- It picks oil up from a cup and starts it climbing inside a hollow upright shaft, to feed bearings above.
- The shaft's lower end is Ø12 and turns at 18,000 rpm. Its bore is Ø8 for 14 mm, then Ø6.
- A filter cup, Ø7.9 × 6 mm with a Ø5.6 mouth, fills the upper 6 mm of the Ø8 bore.
- The cup's floor lies 11 mm below the shaft's end. Pick-up must go on when the oil stands 4 mm below that end.
- The shaft with this part in it passes through a Ø14 opening.
- Perfluoropolyether oil, warm; no service between overhauls.
- 500 a year.

Spin can do the lifting if the bore widens upward. The bore starts at Ø4 and opens to Ø5.6 over 11 mm, a wall angle of 4.2°. At 2 mm radius the oil feels 1,885² × 0.002 = 7,100 m/s², and the slope turns 7% of that, about 500 m/s², into lift: some fifty times gravity. The Ø5.6 mouth meets the filter's opening without a step.

The tip reaches 5 mm below the shaft's end, so it still dips 1 mm at the lowest level and stays 6 mm off the floor. The first 2 mm of the bore are straight, so pick-up at that level is to be tested. Outside it tapers from Ø6 to the shaft's Ø12, which passes the opening with 1 mm all round.

A spigot of Ø8.03 × 8 mm is pressed into the shaft and fills the room under the filter. The part is turned from 303 bar, which cuts cleanly and does not rust; spigot and tapered bore are cut first, so that they run true.

CAD program (CadQuery, mm):

```python
"""Oil nozzle. Its bore widens upward, so that spinning lifts the oil."""

import cadquery as cq

NOSE_D = 12
NOZZLE_BORE, NOZZLE_MOUTH, NOZZLE_TIP, NOZZLE_L, NOZZLE_SPIGOT = 4, 5.6, 6, 5, 8
NOZZLE_SEAT = (8, 14)

eye, nose, spigot = NOZZLE_BORE / 2, NOSE_D / 2, (NOZZLE_SEAT[0] + 0.03) / 2
nozzle = (
    cq.Workplane("XZ")
    .polyline([
        (eye, 2 - NOZZLE_L), (eye, -NOZZLE_L), (NOZZLE_TIP / 2, -NOZZLE_L), (nose, -1), (nose, 0), (spigot, 0), (spigot, NOZZLE_SPIGOT - 0.7), (spigot - 0.3, NOZZLE_SPIGOT),
        (NOZZLE_MOUTH / 2, NOZZLE_SPIGOT)])
    .close()
    .revolve(360, (0, 0, 0), (0, 1, 0))
)

result = nozzle
```
